Small wheels press the lower run of a rubber track onto the ground. Three stand in a row in each track unit.

- Axle centre 38 mm above the belt's flat inner face; the next wheel is 82 mm away.
- Guide horns on the belt stand 13 mm high, from 8 to 20 mm each side of its centre line, and must pass freely.
- Two sealed ball bearings, 20 x 47 x 14 mm, each with two O-rings in its outer ring against creep, against axle shoulders 68 mm apart. The shoulder part is 25 mm in diameter.
- Side plates 110 mm apart.
- Up to 4.8 kN on one wheel in a knock.
- Constant mud, water and grit; low mass wanted.
- 720 a year.

Acetal doesn't rust, weighs far less than metal and needs no coating that grit would wear off. I turn it from rod: 720 a year hardly repays a mould, and walls of 14.5 mm round the bearings would sink in one.

The wheel is 76 mm in diameter, which leaves 6 mm to the next one, and 96 mm wide, which leaves 7 mm to each side plate. A groove 44 mm wide and 15 mm deep clears the horns by 2 mm at the sides and the tips. The belt runs on the two rims beside it.

Each face has a 14 mm deep bearing seat, bored 0.1 mm under the bearing because plastic gives. Acetal grows more than steel, by 0.0046 mm per degree over 47 mm, so 22 degrees of warming take up that press; the O-rings then keep the outer ring from creeping round. Its floor lines up with the axle's shoulder. In a knock the seat carries 2400 / (47 x 14) = 3.6 MPa. A 36 mm bore joins the seats and leaves 5 mm of wall under the groove.

The model, in build123d:

```python
"""Road wheel."""

from build123d import *

ACETAL_PRESS_FIT = 0.1
WHEEL_BEARING = (20, 47, 14)  # 6204
ROAD_WHEEL_R = 38
WHEEL_W = 96
WHEEL_BORE = 36
WHEEL_GROOVE_W = 44
ROAD_WHEEL_WAIST_D = 46
IDLER_HOLE_D = 36
IDLER_HOLE_R = 52


def half_section(*points):
    """Half section of a turned piece from (diameter, z) or (diameter, z, chamfer)."""
    spots = [Vector(p[0] / 2, p[1]) for p in points]
    outline = []
    for k, (spot, point) in enumerate(zip(spots, points)):
        neighbours = (spots[k - 1], spots[(k + 1) % len(spots)])
        outline += [spot + (n - spot).normalized() * point[2] for n in neighbours] if len(point) > 2 else [spot]
    with BuildSketch(Plane.XZ) as sketch:
        Polygon(*outline, align=None)
    return sketch.sketch


radius = ROAD_WHEEL_R
waist = ROAD_WHEEL_WAIST_D
holes = 0

half, floor, groove, seat = WHEEL_W / 2, WHEEL_W / 2 - WHEEL_BEARING[2], WHEEL_GROOVE_W / 2, WHEEL_BEARING[1] - ACETAL_PRESS_FIT
side = [(waist, groove), (2 * radius, groove), (2 * radius, half, 2), (seat, half, 1), (seat, floor), (WHEEL_BORE, floor)]
with BuildPart() as part:
    revolve(half_section(*side, *[(d, -z, *rest) for d, z, *rest in side[::-1]]), Axis.Z)
    if holes:
        with PolarLocations(IDLER_HOLE_R, holes, 30):
            Cylinder(IDLER_HOLE_D / 2, WHEEL_W, mode=Mode.SUBTRACT)

result = part.part
```
